Between a servo motor's housing and its encoder cover, this piece carries the rear bearing, encoder and cable socket. Datum: housing joint, distances rearward in mm; x right, y up, seen from the shaft end.

- Housing: bore 77.4, 5 deep; M4 at ±35.5, ±24.3.
- Bearing 35 x 11, from 1 to 12, sliding; behind it a 1.7 spring (60 N) and 0.5 shim. Load 178 N. It must not creep.
- Encoder carrier: face at 17.5, pilot 27.9 x 2, peg 2.4 x 1.6 at (0, 19), M3 on radius 26 at 30, 150, 270 degrees. Earth screw M3: radius 26.5, 52 degrees.
- Cover at 25: bore 75 x 4.5; M4 at (±24, 34), (±20.5, -36).
- Socket on top, 13 back, 40.8 above the axis: 21.8 square, M2.5 on a 17.2 square, O-ring from 15.6 across; leads pass inside.
- A 13 x 7.2 power plug passes forward at 195 degrees, from radius 24.1 to 31.3.
- Water jets, 100 °C; 30,000 a year.

Two joints, a bearing seat and a socket pad in one piece call for a casting: A380, die-cast, with seats and spigots turned.

A wall across the middle carries a 44 mm hub. Its seat is 35.02, so the bearing slides, and 14.2 deep: bearing, spring and shim end exactly there. A groove 2 wide round the seat takes an O-ring that grips the outer race against creep.

Each end has a spigot 4 long, 0.05 smaller than its bore, with a groove that leaves a 1.5 cord 1.2 mm, a fifth less. The housing screws pass lugs 7.5 thick.

Two windows pierce the wall. One, 18 wide, lies under the socket for the leads; the other, 19 wide, lets the power plug through. The pad's lead hole is 14.5, 15.1 at its chamfer, which keeps the metal under the socket's O-ring whole. Bosses behind the M3 holes give 8.5 mm of thread.

The part in FreeCAD (millimetres):

```python
"""Rear shield.

Drawn about Z from its joint with the housing. Z points to the shaft end, so z is negative behind the joint; +Y is up.
Names that end in _Z are counted from the motor's flange face, 88 in front of that joint.
"""

import math
import FreeCAD as App
import Part
from FreeCAD import Vector

FRAME = 80
HALF = FRAME / 2
DRAFT = 1.5  # degrees, on cast walls
EDGE_R = 1.2  # cast edges
ROOT_R, SMALL_ROOT_R = 1.5, 0.8  # cast inside corners
LEAD_IN, LEAD_IN_L = 0.3, 0.9  # chamfer on turned edges, and its length where a seal or a bearing slides over it
BARREL_R = 39.9
RIB_FLAT, RIB_HALF, RIB_EDGE = 21.3, 25.2, 38  # the four ribs: half their flat, half their width, height of their edges
LUG_FLAT, LUG_HALF, LUG_EDGE = 26, 28.1, 38.8  # the side ribs, where they hold the shield screws
REAR_BARREL_R = 39
WIDE_HALF = 28.5  # the top rib, beside the socket
NARROW_FLAT, NARROW_HALF, NARROW_EDGE = 15.5, 19.3, 38.5  # side ribs behind the shield screws
HOUSING_L = 88
REGISTER_D = 77.4
SHIELD_L, SHIELD_LUG_T = 25, 7.5
SHIELD_RAMP, SHIELD_RAMP_L, SHIELD_RAMP_LEAN = 1.6, 4.5, 28  # where the ramp starts at its foot, its run, and how far it leans back
SHIELD_RAMP_Y, SHIELD_SEAM = 25, 0.4
SHIELD_SCREW_X = 35.5
SHIELD_SCREW_Y = 24.3
PAD_AT, PAD_L, PAD_W, PAD_H, PAD_R = 12.8, 23, 44, 0.8, 3
PANEL_FROM, PANEL_TO, PANEL_W, PANEL_H = 4, 21.5, 14.5, 0.2
STUB_AT, STUB_Y, STUB_L, STUB_W, STUB_H = 3.3, 14.5, 12, 2.2, 0.4  # two low lands on each side
PIP_AT, PIP_YS, PIP_L, PIP_W = 22.5, (-4.5, -10.5), 3, 1.5
PILOT_L, PILOT_PLAY = 4, 0.05  # both spigots
CHAMBER_R = 34.6  # on both sides of the bearing wall
POCKET_R, POCKET_ANGLES, POCKET_LEAN = 40.8, (61.5, 64), 8  # pockets core out the ribs from both joint faces
POCKET_L, POCKET_W, POCKET_DEPTH = 7, 3.2, 10.5
REAR_HUB_D, WEB_FROM, WEB_TO = 44, 13.5, 17
LAND_D, LAND_H, WEB_BORE = 60, 0.5, 28  # seat of the encoder carrier
WINDOW_W, WINDOW_FROM, LEAD_HOLE, LEAD_HOLE_L = 18, 24.5, 14.5, 10  # way for the leads; earth terminal, encoder plug and bare power contacts pass the hole
HATCH_W, HATCH_FROM = 19, 23.2  # a second window, for the power plug
BOSS_D, BOSS_FROM = 8, 9
EARTH_R, EARTH_ANGLE = 26.5, 52
GROOVE_W = 2
GROOVE_H = 1.2
COVER_SCREW_UPPER = (24, 34)
COVER_SCREW_LOWER = (20.5, -36)
COVER_BORE = 75
COVER_THREAD, COVER_DRILLED = 8, 10  # for its screws, in the shield
M4 = 4
M4_PITCH = 0.7
M4_CLEAR = 4.5
M3 = 3
M25 = 2.5
M25_PITCH = 0.45
M25_THREAD = 4.4
M25_DRILLED = 5.1
DRILL_POINT = 140
REAR_OD = 35
REAR_W = 11
REAR_BEARING_Z = -89
BEARING_PLAY = 0.02
CREEP_GROOVE_H = 1.25  # an O-ring in the sliding seat centres the outer ring when warm, and keeps it from creeping
WAVE_H = 1.7
SHIM_T = 0.5
POWER_ANGLE = 195
HOLDER_SCREW_R = 26
HOLDER_START = 30
DOWEL_HOLE = 2.5
DOWEL_Y = 19
DOWEL_L = 1.6
SOCKET_Z = -101
BASE_HOLES = 17.2
SHIELD_Z = -HOUSING_L
PAD_Y = HALF + PAD_H
REAR_SEAT_D = REAR_OD + BEARING_PLAY
REAR_BEARING_END_Z = REAR_BEARING_Z - REAR_W
REAR_SEAT_L = SHIELD_Z - REAR_BEARING_END_Z + WAVE_H + SHIM_T
CREEP_Z = REAR_BEARING_Z - REAR_W / 2
SLOPE = math.tan(math.radians(DRAFT))
RIB, LUG, NARROW_RIB = (RIB_FLAT, RIB_HALF, RIB_EDGE), (LUG_FLAT, LUG_HALF, LUG_EDGE), (NARROW_FLAT, NARROW_HALF, NARROW_EDGE)
WIDE_RIB = (RIB_FLAT, WIDE_HALF, HALF - (HALF - RIB_EDGE) * (WIDE_HALF - RIB_FLAT) / (RIB_HALF - RIB_FLAT))  # on the same bevel

ORIGIN = Vector(0, 0, 0)
X, Y, Z = Vector(1, 0, 0), Vector(0, 1, 0), Vector(0, 0, 1)


def polar(radius, angle):
    return radius * math.cos(math.radians(angle)), radius * math.sin(math.radians(angle))


def corners(x, y):
    return [(x, y), (-x, y), (-x, -y), (x, -y)]


SHIELD_SCREWS = corners(SHIELD_SCREW_X, SHIELD_SCREW_Y)
COVER_SCREWS = [(side * x, y) for x, y in (COVER_SCREW_UPPER, COVER_SCREW_LOWER) for side in (1, -1)]
SOCKET_SCREWS = corners(BASE_HOLES / 2, BASE_HOLES / 2)
HOLDER_SCREWS = [polar(HOLDER_SCREW_R, HOLDER_START + 120 * k) for k in range(3)]
EARTH_SCREW = polar(EARTH_R, EARTH_ANGLE)


def rounded_face(points, rounds=()):
    """A flat face with straight sides; rounds: (index of a corner, its radius)."""
    radii = dict(rounds)
    bends = []
    for index, point in enumerate(points):
        if index in radii:
            radius = radii[index]
            back = (points[index - 1] - point).normalize()
            ahead = (points[(index + 1) % len(points)] - point).normalize()
            half = back.getAngle(ahead) / 2
            reach = radius / math.tan(half)
            middle = (back + ahead).normalize() * (radius / math.sin(half) - radius)
            bends.append((point + back * reach, point + middle, point + ahead * reach))
        else:
            bends.append((point,))
    edges = []
    for index, bend in enumerate(bends):
        edges.append(Part.LineSegment(bends[index - 1][-1], bend[0]).toShape())
        if len(bend) == 3:
            edges.append(Part.Arc(*bend).toShape())
    return Part.Face(Part.Wire(edges))


def arc_wire(arcs, z):
    """A closed outline at height z through arcs (x, y, radius, from, to), with straight lines where they don't meet."""
    edges = []
    for index, (x, y, radius, start, end) in enumerate(arcs):
        centre = Vector(x, y, z)
        edges.append(Part.makeCircle(radius, centre, Z, start, end))
        next_x, next_y, next_radius, next_start, _ = arcs[(index + 1) % len(arcs)]
        here = centre + Vector(*polar(radius, end))
        there = Vector(next_x, next_y, z) + Vector(*polar(next_radius, next_start))
        if here.distanceToPoint(there) > 1e-6:
            edges.append(Part.makeLine(here, there))
    return Part.Wire(edges)


def slot(length, width, z=0):
    """Outline of a slot along X."""
    x, radius = (length - width) / 2, width / 2
    return arc_wire([(x, 0, radius, -90, 90), (-x, 0, radius, 90, 270)], z)


def turned(points, rounds=()):
    """A (radius, z) outline revolved about Z; rounds: (index of a corner, its radius)."""
    return rounded_face([Vector(r, 0, z) for r, z in points], rounds).revolve(ORIGIN, Z, 360)


def tapped_hole(size, pitch, thread, drilled):
    """A blind tapped hole from z = 0 down, with its tap drill and the drill's point."""
    core = (size - pitch) / 2
    point = core / math.tan(math.radians(DRILL_POINT / 2))
    return turned([(0, 0), (size / 2, 0), (size / 2, -thread), (core, -thread), (core, -drilled), (0, -drilled - point)])


def rib_corners(flat, half, edge):
    """One rib on +Y, with bevelled edges and drafted flanks."""
    root = HALF / 2
    right = [(half + (edge - root) * SLOPE, root), (half, edge), (flat, HALF)]
    return right + [(-x, y) for x, y in reversed(right)]


def rib_pair(one, other, turn=0):
    """Section through two opposite ribs: top and bottom, or the sides if turned by 90."""
    points = rib_corners(*one) + [(-x, -y) for x, y in rib_corners(*other)]
    rounds = [(index, EDGE_R) for index, (x, y) in enumerate(points) if math.hypot(x, y) > BARREL_R]
    return rounded_face([Vector(x, y, 0) for x, y in points], rounds).rotated(ORIGIN, Z, turn)


def body(barrel_r, top, side, length):
    """The round barrel with its four ribs, from z = 0 down."""
    down = Vector(0, 0, -length)
    barrel = Part.makeCylinder(barrel_r, length, down)
    ribs = [rib_pair(top, RIB).extrude(down), rib_pair(side, side, 90).extrude(down)]
    solid = barrel.fuse(ribs).removeSplitter()
    roots = [
        e for e in solid.Edges
        if e.BoundBox.ZLength > length / 2 and abs(math.hypot(e.CenterOfMass.x, e.CenterOfMass.y) - barrel_r) < 0.01
    ]
    return solid.makeFillet(ROOT_R, roots)


def side_start(side, height):
    """The low x of a land of that height on the +X or -X side."""
    return HALF if side > 0 else -HALF - height


def side_land(side, at, y, length, width):
    """A low land on one side, long in Y."""
    land = Part.Face(slot(length, width)).extrude(Vector(0, 0, STUB_H))
    land.Placement = App.Placement(Vector(side_start(side, STUB_H), y, -at), App.Rotation(Vector(1, 1, 1), 120))
    return land


def shield_skin():
    """The shield's cast outside between its two joint faces, solid."""
    # in front it follows the housing
    skin = body(BARREL_R, RIB, LUG, SHIELD_LUG_T)
    # behind the lugs, the side ribs are narrower; the top one widens over a ramp that leans back
    rear = body(REAR_BARREL_R, RIB, NARROW_RIB, SHIELD_L - SHIELD_LUG_T).translated(Vector(0, 0, -SHIELD_LUG_T))
    skin = skin.fuse(rear).removeSplitter()
    foot = -SHIELD_RAMP - SHIELD_RAMP_L
    half = [(RIB_HALF - 1, 1 - SHIELD_RAMP), (WIDE_HALF + 0.5, foot), (HALF, foot), (HALF, -SHIELD_L)]
    outline = half + [(-x, z) for x, z in reversed(half)]
    ramp = rounded_face([Vector(x, SHIELD_RAMP_Y, z) for x, z in outline]).extrude(Vector(0, *polar(HALF, -SHIELD_RAMP_LEAN)))
    wide = body(REAR_BARREL_R, WIDE_RIB, NARROW_RIB, SHIELD_L).common(ramp)
    skin = skin.fuse(wide).removeSplitter()
    ends = [e for e in skin.Edges if e.CenterOfMass.z > -0.001 or e.CenterOfMass.z < 0.001 - SHIELD_L]
    skin = skin.makeChamfer(SHIELD_SEAM, ends)
    # pad for the socket
    pad = Part.makeBox(PAD_W, 2.5 * PAD_H, PAD_L, Vector(-PAD_W / 2, PAD_Y - 2.5 * PAD_H, -PAD_AT - PAD_L / 2))
    pad = pad.makeFillet(PAD_R, [e for e in pad.Edges if e.BoundBox.YLength > PAD_H])
    # low panel and lands on each side
    lands = []
    for side in (1, -1):
        lands.append(Part.makeBox(PANEL_H, PANEL_W, PANEL_TO - PANEL_FROM, Vector(side_start(side, PANEL_H), -PANEL_W, -PANEL_TO)))
        lands += [side_land(side, STUB_AT, y, STUB_L, STUB_W) for y in (STUB_Y, -STUB_Y)]
        lands += [side_land(side, PIP_AT, y, PIP_L, PIP_W) for y in PIP_YS]
    return skin.fuse([pad] + lands).removeSplitter()


def pilot(bore, inner):
    """A spigot for that bore, on z = 0, with an O-ring groove and a lead-in."""
    outer, root, land = (bore - PILOT_PLAY) / 2, bore / 2 - GROOVE_H, (PILOT_L - GROOVE_W) / 2
    return turned([(inner, 0), (outer, 0), (outer, land), (root, land), (root, land + GROOVE_W), (outer, land + GROOVE_W), (outer, PILOT_L - LEAD_IN), (outer - LEAD_IN, PILOT_L), (inner, PILOT_L)])


def shield_window(width, start):
    """A way through the bearing wall, on +Y. It is narrowest inside the wall, where the cores meet."""
    corner, outer = 2, CHAMBER_R - 0.2
    x, low = width / 2 - corner, start + corner
    high = math.sqrt((outer - corner) ** 2 - x ** 2)
    angle = math.degrees(math.atan2(high, x))
    middle, reach = 1 - WEB_TO, WEB_TO - WEB_FROM + 1
    sections = []
    for way in (-1, 0, 1):
        grow = abs(way) * reach * math.tan(math.radians(2 * DRAFT))
        radius = corner + grow
        sections.append(arc_wire([
            (x, low, radius, -90, 0),
            (x, high, radius, 0, angle),
            (0, 0, outer + grow, angle, 180 - angle),
            (-x, high, radius, 180 - angle, 180),
            (-x, low, radius, 180, 270),
        ], middle + way * reach))
    return Part.makeLoft(sections, True, True)


def shield_windows():
    """One for the leads, under the socket, and one through which the power plug is pushed home."""
    return [shield_window(WINDOW_W, WINDOW_FROM), shield_window(HATCH_W, HATCH_FROM).rotated(ORIGIN, Z, POWER_ANGLE - 90)]


def shield_rooms():
    """The cast hollows before and behind the bearing wall, and the windows between them."""
    hub, front, back = REAR_HUB_D / 2, PILOT_L + 1, -SHIELD_L - PILOT_L - 1
    front_room = turned([(0, front), (CHAMBER_R + 0.6, front), (CHAMBER_R, -WEB_FROM), (hub + 0.5, -WEB_FROM), (hub, 0), (0, 0)], [(2, 1), (3, 1.5), (4, 1)])
    boss_h = WEB_FROM - BOSS_FROM + 1
    bosses = [Part.makeCone(BOSS_D / 2 + 0.3, BOSS_D / 2, boss_h, Vector(x, y, -BOSS_FROM - boss_h)) for x, y in (*HOLDER_SCREWS, EARTH_SCREW)]
    front_room = front_room.cut(bosses)
    land = -WEB_TO - LAND_H
    back_room = turned([(0, back), (CHAMBER_R + 0.4, back), (CHAMBER_R, -WEB_TO), (LAND_D / 2 + LAND_H, -WEB_TO), (LAND_D / 2, land), (0, land)], [(2, 1)])
    return [front_room, back_room, *shield_windows()]


def pocket_pair(angle):
    """One at each corner of the top rib, from z = 0 down, with their draft."""
    narrower = 2 * (POCKET_DEPTH + 1) * math.tan(math.radians(2 * DRAFT))
    pocket = Part.makeLoft([slot(POCKET_L, POCKET_W, 1), slot(POCKET_L - narrower, POCKET_W - narrower, -POCKET_DEPTH)], True, True)
    pocket = pocket.makeFillet(SMALL_ROOT_R, [e for e in pocket.Edges if e.CenterOfMass.z < 0.01 - POCKET_DEPTH])
    x, y = polar(POCKET_R, angle)
    turn = angle - 90 + POCKET_LEAN
    return [pocket.rotated(ORIGIN, Z, side * turn).translated(Vector(side * x, y, 0)) for side in (1, -1)]


def shield_pockets():
    """Those that open to the front, in the top and bottom ribs, and those that open to the rear, in the wide rib."""
    front, rear = (pocket_pair(angle) for angle in POCKET_ANGLES)
    bottom = [pocket.rotated(ORIGIN, Z, 180) for pocket in front]
    return front + bottom, [pocket.rotated(ORIGIN, Y, 180).translated(Vector(0, 0, -SHIELD_L)) for pocket in rear]


def make_shield():
    seat, land = REAR_SEAT_D / 2, -WEB_TO - LAND_H
    rear_pilot = pilot(COVER_BORE, CHAMBER_R - 1).rotated(ORIGIN, X, 180).translated(Vector(0, 0, -SHIELD_L))
    shield = shield_skin().fuse([pilot(REGISTER_D, CHAMBER_R - 1), rear_pilot]).removeSplitter()
    for room in shield_rooms():
        shield = shield.cut(room)
    for pockets in shield_pockets():
        shield = shield.cut(pockets)
    # seat of the sliding bearing, and the bore that centres the encoder
    shield = shield.cut(turned([(0, 0), (seat + LEAD_IN, 0), (seat, -LEAD_IN_L), (seat, -REAR_SEAT_L), (WEB_BORE / 2, -REAR_SEAT_L), (WEB_BORE / 2, land), (0, land)]))
    shield = shield.cut(Part.makeCylinder(REAR_OD / 2 + CREEP_GROOVE_H, GROOVE_W, Vector(0, 0, CREEP_Z - SHIELD_Z - GROOVE_W / 2)))
    holes = [Part.makeCylinder(DOWEL_HOLE / 2, DOWEL_L + 0.5, Vector(0, DOWEL_Y, land))]
    holes += [Part.makeCylinder(M4_CLEAR / 2, SHIELD_LUG_T, Vector(x, y, -SHIELD_LUG_T)) for x, y in SHIELD_SCREWS]
    cover_hole = tapped_hole(M4, M4_PITCH, COVER_THREAD, COVER_DRILLED).rotated(ORIGIN, X, 180)
    holes += [cover_hole.translated(Vector(x, y, -SHIELD_L)) for x, y in COVER_SCREWS]
    holes += [Part.makeCylinder(M3 / 2, -BOSS_FROM - land, Vector(x, y, land)) for x, y in (*HOLDER_SCREWS, EARTH_SCREW)]
    shield = shield.cut(holes)
    on_pad = Vector(0, PAD_Y, SOCKET_Z - SHIELD_Z)
    shield = shield.cut(Part.makeCylinder(LEAD_HOLE / 2, LEAD_HOLE_L, on_pad, -Y))
    shield = shield.cut(Part.makeCone(LEAD_HOLE / 2 + LEAD_IN, LEAD_HOLE / 2, LEAD_IN, on_pad, -Y))
    socket_hole = tapped_hole(M25, M25_PITCH, M25_THREAD, M25_DRILLED).rotated(ORIGIN, X, -90)
    shield = shield.cut([socket_hole.translated(on_pad + Vector(x, 0, z)) for x, z in SOCKET_SCREWS])
    return shield.removeSplitter()


result = make_shield()
Part.show(result)
```
